A bench machine of 115 kg is moved by fork truck, and its forks need something to lift on other than the cabinet's plastic skirt. The part lies under the aluminium base plate, which is 12 mm thick and can be tapped; the skirt hangs 13 mm below the plate's underside and must never touch a fork. One part lies near the front edge and one near the rear, both across the machine, and the forks run in from the front under both. Between the levelling feet there are 550 mm of free length. For a moment the whole weight, 1.13 kN, may rest on one part. 80 are needed a year.

The bar must reach lower than the skirt, so its height is the first size: 15 mm puts it 2 mm below the skirt's edge. It is a length of 30 x 15 flat bar in 6061, sawn and drilled, because stock already has the right section and only the length and two holes remain.

At 500 long it stays 25 clear of the feet at each end and lets the forks be set wide apart. The weight passes straight through the bar into the plate. Even on a patch of 30 x 30, 1.13 kN is only 1.3 MPa.

Two M5 countersunk screws, 380 apart, hold it from below. Their heads lie flush, so a fork slides under without catching. An M5 x 25 passes the 15 of the bar and has 10 left for the 12 mm plate.

The part in build123d (millimetres):

```python
"""Fork bar."""

from dataclasses import dataclass
from build123d import *

X = Vector(1, 0, 0)
Y = Vector(0, 1, 0)
Z = Vector(0, 0, 1)
MID = Align.CENTER
MIN = Align.MIN
ABOVE = (MID, MID, MIN)
CUT = Mode.SUBTRACT


def row(count, pitch, middle=0):
    return [middle + (k - (count - 1) / 2) * pitch for k in range(count)]


FLAT = "Countersunk screw"
CLEARANCE = {3: 3.4, 4: 4.5, 5: 5.5, 6: 6.6, 8: 9}
COUNTERBORE = {3: 6.5, 4: 8, 5: 10, 6: 11, 8: 17}
FLAT_HEAD = 2.24  # times the thread's diameter


@dataclass
class Bolts:
    """A set of like screws. The points lie on the face of the tapped piece, and way is where the screws point."""
    kind: str
    d: int
    length: float
    grip: float  # what is clamped under the head
    way: Vector
    points: list
    sink: float = 0  # depth of the counterbore
    through: float = 0  # thickness of a piece that is tapped right through


PLATE = 12  # structural aluminium plate
DEPTH = 550
HOOD_PLAY = 3  # the base plate's middle lies so far behind the cabinet's
BASE_Z = 40  # the base plate's top face, over the floor
BASE_AT = Vector(0, DEPTH / 2 + HOOD_PLAY, BASE_Z - PLATE)
FORK_BAR_L, FORK_BAR_W, FORK_BAR_H = 500, 30, 15  # they reach 2 below the skirt: with the feet screwed out by 32, a fork has 45 under them, and lifts the closed machine
FORK_BARS = [Vector(0, y, BASE_AT.Z - FORK_BAR_H) for y in row(2, 410, DEPTH / 2)]
FORK_BAR_BOLTS = Bolts(FLAT, 5, 25, FORK_BAR_H, Z, [p + (x, 0, FORK_BAR_H) for p in FORK_BARS for x in row(2, 380)], through=PLATE)


def facing(point, way, x_dir=None):
    """A place whose z axis points along way."""
    return Plane(point, x_dir=x_dir or (Y if abs(Vector(way).X) > 0.5 else X), z_dir=way).location


def bore(points, way, d, depth):
    with Locations(*[facing(p, way) for p in points]):
        Cylinder(d / 2, depth, align=ABOVE, mode=CUT)


def clearance_holes(origin, *sets):
    for b in sets:
        seats = [p - origin - b.way * b.grip for p in b.points]
        bore(seats, b.way, CLEARANCE[b.d], b.grip)
        if b.sink:
            bore(seats, -b.way, COUNTERBORE[b.d], b.sink)
        if b.kind == FLAT:
            with Locations(*[facing(p, b.way) for p in seats]):
                Cone(FLAT_HEAD * b.d / 2, b.d / 2, (FLAT_HEAD - 1) * b.d / 2, align=ABOVE, mode=CUT)


with BuildPart() as bar:
    Box(FORK_BAR_L, FORK_BAR_W, FORK_BAR_H, align=ABOVE)
    clearance_holes(FORK_BARS[0], FORK_BAR_BOLTS)

result = bar.part
```
